A drone's plastic canopy swings up and back 93° for battery changes, and this part joins its rear wall to the hinge pin. Measured from the axis of the M3 pin, the wall is a flat face 9.35 mm ahead, 1.5 mm thick, and may be 0.1 mm thicker on this side; the fixed half of the hinge has two lugs with 28 mm between them and 38 mm over them, and a stop as wide, 16 to 20 mm behind the pin, on which this part must come to rest with its rear face 4.35 mm from the pin's axis. It carries only the canopy and its antenna, about 0.3 kg, is opened by hand every flight in all weathers, and 200 are needed a year.

At 3 N the load is small, but the wall is thin and needs backing. So the leaf is a backing plate with a knuckle, printed in PA12 in one piece, with no tool to pay for at 200 a year.

The plate is 58 mm wide and reaches 44 mm above the pin, so the wall is backed well past the stop. It is 4.9 mm thick: 5 mm between wall and stop, less 0.1 mm for a thick canopy.

The knuckle is 7 mm round with a 3.4 mm bore, which leaves 1.8 mm of wall. It is 27.4 mm long, 0.3 mm short of each lug.

Two M3 holes stand 24 mm either side of the middle, 12 mm above the pin. There the nuts lie outside the 38 mm hinge, with almost 2 mm to spare.

CAD program (FreeCAD, mm):

```python
"""Hinge leaf. It lies on the canopy's rear wall; the pin runs along x."""

import FreeCAD as App
import Part
from FreeCAD import Vector

M3_CLEAR = 3.4
CANOPY_Z = 406
CANOPY_HALF_L = 115
CANOPY_END_DRAFT = 3
HINGE_Y, HINGE_Z, HINGE_R, HINGE_W, HINGE_LUG_W, HINGE_PLAY = 124, 413, 3.5, 38, 5, 0.3  # behind the canopy
LEAF_W, LEAF_H, LEAF_T, LEAF_SCREWS, LEAF_SCREW_Z = 58, 44, 5, 48, 12  # heights from the pin
FREE_SIDE = 0.1  # the canopy's outside is off the forming tool and may run so much thicker
HINGE_OFF = App.Rotation(Vector(0, 0, 1), -CANOPY_END_DRAFT).multVec(
    Vector(HINGE_Y - CANOPY_HALF_L, HINGE_Z - CANOPY_Z, 0)).x  # from the pin to the rear wall
LEAF_HOLES = [Vector(x, -HINGE_OFF, LEAF_SCREW_Z) for x in (-LEAF_SCREWS / 2, LEAF_SCREWS / 2)]  # on the rear wall, from the pin

back = -HINGE_OFF + FREE_SIDE

# plate with rounded corners
plate = Part.makeBox(LEAF_W, LEAF_T - FREE_SIDE, LEAF_H + HINGE_R, Vector(-LEAF_W / 2, back, -HINGE_R))
plate = plate.makeFillet(LEAF_T, [e for e in plate.Edges if e.BoundBox.YLength > 1])

# knuckle around the pin
half_w = HINGE_W / 2 - HINGE_LUG_W - HINGE_PLAY
arc = Part.Arc(Vector(-half_w, 0, -HINGE_R), Vector(-half_w, HINGE_R, 0), Vector(-half_w, 0, HINGE_R)).toShape()
sides = Part.makePolygon([
    Vector(-half_w, 0, HINGE_R),
    Vector(-half_w, back, HINGE_R),
    Vector(-half_w, back, -HINGE_R),
    Vector(-half_w, 0, -HINGE_R),
])
knuckle = Part.Face(Part.Wire([arc] + sides.Edges)).extrude(Vector(2 * half_w, 0, 0))
knuckle = knuckle.cut(Part.makeCylinder(M3_CLEAR / 2, HINGE_W, Vector(-HINGE_W / 2, 0, 0), Vector(1, 0, 0)))

leaf = plate.fuse(knuckle).removeSplitter()
for p in LEAF_HOLES:
    leaf = leaf.cut(Part.makeCylinder(M3_CLEAR / 2, LEAF_T, p, Vector(0, 1, 0)))

result = leaf
Part.show(result)
```
